Closes the back of a bench instrument and carries its services. Positions are (x,z) in mm from centre plane and bench. Two frames rise from a base at z 45 to z 894, but only to z 888 over their rear 60 mm, and have M5 threads at x ±245, z 100, 470 and 840. Fit a 120 mm fan at (0,780), screws 105 apart; and, with M4 screws either side, mains inlet 28 x 56 at (170,560), ±22; Ethernet 18 x 16 at (-170,560), ±18; valves 56 x 22 at (-150,130), ±40; pump 46 x 46 at (-30,180), ±32. M12 fittings sit at (25,110), (205,240) and (125,100), a keyed 16 mm stop switch at (-170,680), M4 earth studs at (110,540), (110,505) and (215,540). Top-cover screws need M4 threads at x ±180, 46 mm inside the rear face. A bottle caddy fixes at x 77 and 173, z 85 and 175; bottle and hand bring 115 N, 71 mm out. Indoors; 150 a year.

Forty-six openings in one flat face call for a laser, and the earth studs call for metal. So this is 2 mm steel DC01, laser-cut, bent once and powder coated. The coat insulates, and the panel carries the protective earth: studs and clinch nuts are pressed in before coating, their threads are masked, and a 10 mm circle round each stud stays bare on the inner face.

- **Top flange:** 60 mm of sheet folds forward under the roof. It stiffens the upper edge and brings two 5.4 mm holes for clinch nuts under the top cover's screws. The nearest holes lie about 40 mm from the bend, so bending does not distort them.
- **Caddy:** four more clinch nuts give M4 threads that 2 mm sheet could not hold by itself. The load is 115 N x 71 mm / 90 mm = 91 N, about 45 N on each upper nut.
- **Fan grille:** thirteen slots, cut in the panel itself, open about 60 cm². They are 5 mm wide, which keeps fingers out, with 3 mm bars between.
- **Stop switch:** the 16.2 mm hole has a notch for the switch's lug, so it cannot turn when the button is twisted free.

The model, in CadQuery:

```python
"""Rear panel."""

import math
import cadquery as cq

WIDTH = 538
HEIGHT = 915
DEPTH = 630
WALL = 4
FOOT_H = 25
BASE_T = 20
FLOOR = FOOT_H + BASE_T
BOSS_H = 15
STOP_HOLE = 16.2
STOP_KEY = (9.8, 1.7)
SHEET = 2
FRAME_T = 10
REAR = DEPTH - WALL - BOSS_H - SHEET
FRAME_X, FRAME_TOP, MIDDLE = WIDTH / 2 - WALL - BOSS_H, HEIGHT - WALL - BOSS_H - SHEET, DEPTH / 2
FRAME_MID = FRAME_X - FRAME_T / 2
PANEL_BOLTS = (100, 470, 840)
TOP_BOSSES = [(x, MIDDLE + v) for x in (-180, 180) for v in (-250, 250)]
TOP_FLANGE = 60
REAR_UNITS = {"Fan": ((0, 780), None, [(i * 52.5, j * 52.5) for i in (-1, 1) for j in (-1, 1)]),
              "Mains inlet": ((170, 560), (28, 56), [(-22, 0), (22, 0)]),
              "Ethernet port": ((-170, 560), (18, 16), [(-18, 0), (18, 0)]),
              "Valve terminal": ((-150, 130), (56, 22), [(-40, 0), (40, 0)]),
              "Water pump": ((-30, 180), (46, 46), [(-32, 0), (32, 0)])}
CADDY_X = 125
REAR_STUDS = [(110, 540), (110, 505), (215, 540)]
REAR_STOP = (-170, 680)
REAR_BARRELS = {"Water filter": (25, 110), "Drain union": (205, 240), "Level sensor": (CADDY_X, 100)}
CADDY_SCREWS = [(CADDY_X + x, z) for x in (-48, 48) for z in (85, 175)]
CLEAR = {3: 3.4, 4: 4.5, 5: 5.5}
CLINCH_HOLE = 5.4

PANEL_SCREWS = [(x, z) for x in (-FRAME_MID, FRAME_MID) for z in PANEL_BOLTS]


def unit_screws(name):
    (x, z), _, screws = REAR_UNITS[name]
    return [(x + u, z + v) for u, v in screws]


face = REAR + SHEET


def outside():
    """Workplane on the outer face, in (x, z), with its normal into the sheet."""
    return cq.Workplane("XZ", origin=(0, face, 0))


def holes(points, d):
    return outside().pushPoints(points).circle(d / 2).extrude(SHEET)


# Sheet with its top flange, bent at its own thickness
panel = (
    cq.Workplane("YZ", origin=(-FRAME_X, 0, 0))
    .moveTo(face, FLOOR)
    .lineTo(face, FRAME_TOP - 2 * SHEET)
    .tangentArcPoint((-2 * SHEET, 2 * SHEET))
    .lineTo(face - TOP_FLANGE, FRAME_TOP)
    .lineTo(face - TOP_FLANGE, FRAME_TOP - SHEET)
    .lineTo(REAR - SHEET, FRAME_TOP - SHEET)
    .tangentArcPoint((SHEET, -SHEET))
    .lineTo(REAR, FLOOR)
    .close()
    .extrude(2 * FRAME_X)
)

for (x, z), window, _ in REAR_UNITS.values():
    if window:
        opening = outside().moveTo(x, z).rect(*window).extrude(SHEET).edges("|Y").fillet(1)
        panel = panel.cut(opening)
    else:
        for v in range(-48, 49, 8):  # fan grille
            length = 2 * round(math.sqrt(56 ** 2 - v ** 2))
            panel = panel.cut(outside().moveTo(x, z + v).slot2D(length, 5).extrude(SHEET))

stop_x, stop_z = REAR_STOP
panel = panel.cut(holes([REAR_STOP], STOP_HOLE))
panel = panel.cut(outside().moveTo(stop_x + STOP_KEY[0] / 2, stop_z).rect(*STOP_KEY).extrude(SHEET))

for name in REAR_UNITS:
    panel = panel.cut(holes(unit_screws(name), CLEAR[5 if name == "Fan" else 4]))
panel = panel.cut(holes(list(REAR_BARRELS.values()), 12.5))
panel = panel.cut(holes(REAR_STUDS, 4))
panel = panel.cut(holes(PANEL_SCREWS, CLEAR[5]))
panel = panel.cut(holes(CADDY_SCREWS, CLINCH_HOLE))
panel = panel.cut(
    cq.Workplane("XY", origin=(0, 0, FRAME_TOP))
    .pushPoints(TOP_BOSSES[1::2])
    .circle(CLINCH_HOLE / 2)
    .extrude(-SHEET)
)

result = panel
```
